Each jaw of a carton clamp telescopes in a beam that is 44 mm square inside. This is the jaw's horizontal member. Distances run outwards from the beam's middle, with the jaw shut on a carton.

- At 79 mm it carries a roller, 41 mm in diameter and 33 mm wide, on an 8 mm pin 1.5 mm below the beam's axis. The roller runs on the beam's floor.
- At 236 mm a fixed roller presses on its top.
- Racks 16 mm wide run inside it, 8 to 16 mm above and below the axis. One is held by upright 8 mm pins at 130 and 150 mm.
- Plastic glides with 8 mm shanks, at 113 and 178 mm, carry the open jaw.
- On its top, from 303 to 329 mm, a lug with a foot 30 mm wide brings in the clamp cylinder's pull of 1.2 kN.
- At 311 mm a 40 mm square arm goes down to the pad.

The grip bends it with 325 N m, and each roller presses with up to 2.2 kN, on the widest carton. 300 a year.

Racks have to run inside it, so it is a tube: 40 x 40 x 3 mm, like the arm, which leaves 2 mm all round for the glides. Its section modulus of about 4.7 cm³ brings 325 N m to 69 MPa, well within S355.

The inner end becomes a fork. A notch 34 mm wide and 45 mm deep goes through top and bottom, so the roller can reach the beam's floor while the side walls hold its pin. At the fork's root 2.2 kN acts 24 mm away. Over the two walls' 1,270 mm³, with their rounded edges, that is 42 MPa.

The outer end is sawn to a 45° mitre, which gives a full weld to the arm and closes the corner. Holes for pins and glides are reamed to 7.97 mm for a press fit. The welded jaw is zinc plated.

The model, in OpenSCAD:

```openscad
// Slider. Z runs outwards from its inner end, which lies 58 mm from the beam's middle; X is up.

$fn = 96;
eps = 0.01;

BEAM_W = 50;
BEAM_WALL = 3;
BEAM_Z = 435;
TUBE_W = 40;  // jaws and handle
TUBE_WALL = 3;
TUBE_R = 5;
CARTON = [780, 540, 400];
RUBBER_T = 6;
JAW_PLATE = [380, 100, 15];
JAW_Y = CARTON[1] / 2 + RUBBER_T + JAW_PLATE[2] + TUBE_W / 2;
SLIDER_END = 58;
JAW_ROLLER_D = 41;
JAW_ROLLER_Y = 79;
JAW_ROLLER_Z = BEAM_Z - BEAM_W / 2 + BEAM_WALL + JAW_ROLLER_D / 2;
FORK_W = TUBE_W - 2 * TUBE_WALL;
FORK_L = 45;
GLIDE_Y = [113, 178];
RACK_PIN_X = [130, 150];
PIN_SEAT = 7.97;  // reamed for a pressed 8 m6 dowel

// Directions as angles about Z
RIGHT = 0;
LEFT = 180;
BACK = 90;
FRONT = -90;

NOTCH_R = 3;
SLIDER_L = JAW_Y - SLIDER_END;
GLIDE_SIDES = [
    [RIGHT, GLIDE_Y[0]],
    [LEFT, GLIDE_Y[1]],
    for (way = [FRONT, BACK], y = GLIDE_Y) [way, y]
];

module rounded(w, h, r) {
    offset(r = r)
        square([w - 2 * r, h - 2 * r], center = true);
}

// A reamed hole into the tube's face on the given side.
module reamed(side, z, depth) {
    rotate([0, 0, side])
        translate([TUBE_W / 2 - depth, 0, z])
            rotate([0, 90, 0])
                cylinder(h = depth + eps, d = PIN_SEAT);
}

// Sawn tube along Z; the mitre is longest on +X, and length is that of the axis.
module mitred_tube(w, wall, r, length) {
    difference() {
        linear_extrude(length + w)
            difference() {
                rounded(w, w, r);
                rounded(w - 2 * wall, w - 2 * wall, r - wall);
            }
        translate([0, 0, length])
            rotate([0, -45, 0])
                translate([-2 * w, -w, 0])
                    cube([4 * w, 2 * w, 2 * w]);
    }
}

// A notch in a tube's end, cut through along X.
module notch(length) {
    rotate([90, 0, 90])
        linear_extrude(2 * TUBE_W, center = true)
            rounded(FORK_W, 2 * length, NOTCH_R);
}

difference() {
    mitred_tube(TUBE_W, TUBE_WALL, TUBE_R, SLIDER_L);

    for (x = RACK_PIN_X)
        reamed(RIGHT, x - SLIDER_END, TUBE_W + 2);

    translate([JAW_ROLLER_Z - BEAM_Z, 0, 0])
        reamed(FRONT, JAW_ROLLER_Y - SLIDER_END, TUBE_W + 2);

    for (glide = GLIDE_SIDES)
        reamed(glide[0], glide[1] - SLIDER_END, TUBE_WALL + 2);

    notch(FORK_L);
}
```
